A door-hanging fixture has a light seat frame standing on the face of its main frame. This part joins the two at the bottom.
- Datum: the main frame's front plane, at the top of its lower cross tube.
- The cross tube is 60 mm square, 2.5 mm wall, and lies behind the plane. Its outer corners have a 5 mm radius.
- The seat frame's rail is 40 mm deep and 50 mm high, 2 mm wall, and lies before the plane. Its underside is 65 mm above the datum.
- Both tubes are mild steel and are joined for good.
- Load: 300 N fore and aft at the rail's mid-height, 90 mm up, taken as all on one part.
- Indoor body shop, painted with the frame.
- Eight a year.

The rail stands before the plane and the cross tube behind it, so a flat plate just behind the plane can stand on one and lie against the back of the other. I laser-cut it from S235, which welds to both tubes and needs no bending.

It is 105 mm high. That bridges the 65 mm gap and laps the rail by 40 mm, leaving 10 mm of the rail's back above it for a fillet weld. Its foot stands over the tube's rounded corner, which gives the front weld a natural groove.

The load makes 300 × 90 = 27 N·m at the foot. A plate 60 mm wide and 8 mm thick has a section modulus of 640 mm³, so the stress is 42 MPa. The corners are rounded to 3 mm. There are no holes.

CAD program (CadQuery, mm):

```python
"""Tie plate. Its origin is the middle of its front face, 52.5 mm above the datum; Y points up, and Z to the back."""

import cadquery as cq

TIE = (60, 105, 8)
RADIUS = 3

width, height, thickness = TIE

result = (
    cq.Workplane("XY")
    .box(width, height, thickness, centered=(True, True, False))
    .edges("|Z")
    .fillet(RADIUS)
)
```
